- Job: half a turn of the screw blade on the left half of a dredging auger. Two in line make the full turn that carries silt to the robot's middle.
- Datum: auger axis, Z outward to the left from the robot's middle.
- Core tube: 50 across, Z 50 to 236.
- Hood: inner radius 105 round the auger.
- A gearbox ends at Z 48. A bearing housing begins at Z 238.
- Rotation: up to 100 rpm, the top moving forward.
- Torque 250 N·m, 285 in a jam. One blade may take it all: 3.0 kN at 95 mm radius.
- Gravel, roots and sand, always wet.
- 120 a year.

With the top moving forward, a right-hand screw carries silt inward on this side. The room along the tube allows one turn of 170 mm pitch, from Z 62 to 232, clear of gearbox and bearing housing.

The turn is made in two halves. Each is a flat ring sector of 5 mm S355, laser cut and pressed to its pitch. The flat blank covers 159 degrees, between radii of 42 and 112 mm. Once pressed, it covers 179.6 degrees round the tube, and the missing 0.4 leaves a gap for the butt weld between the halves.

The outer radius of 95 leaves 10 mm to the hood. The inner edge is 0.2 mm clear of the tube for welding. That weld is 116 mm long and takes 285 N·m / 25 mm = 11.4 kN, about 100 N per mm. The blade is oiled, not painted, since grit would strip paint at once.

The part in CadQuery (millimetres):

```python
"""Flight left. The middle of its thickness starts at Z = 0 here; on the auger the two halves start at Z 62 and 147, half a turn apart."""

import math
import cadquery as cq

AUGER_R = 95
AUGER_TUBE_D = 50
FLIGHT_T = 5
FLIGHT_PITCH = 170
FLIGHT_WRAP = 179.6


def flight_half_height(r):
    return FLIGHT_T / 2 * math.hypot(1, FLIGHT_PITCH / (2 * math.pi * r))


def helical(points, left, turns=FLIGHT_WRAP / 360):
    path = cq.Wire.makeHelix(FLIGHT_PITCH, FLIGHT_PITCH * turns, AUGER_R / 2, lefthand=left)
    return cq.Workplane("XZ").polyline(points).close().sweep(path, isFrenet=True)


FLIGHT_RADII = (AUGER_TUBE_D / 2 + 0.2, 35, 55, AUGER_R)
FLIGHT_SECTION = [(r, -flight_half_height(r)) for r in FLIGHT_RADII] + [(r, flight_half_height(r)) for r in FLIGHT_RADII[::-1]]

result = helical(FLIGHT_SECTION, False)
```
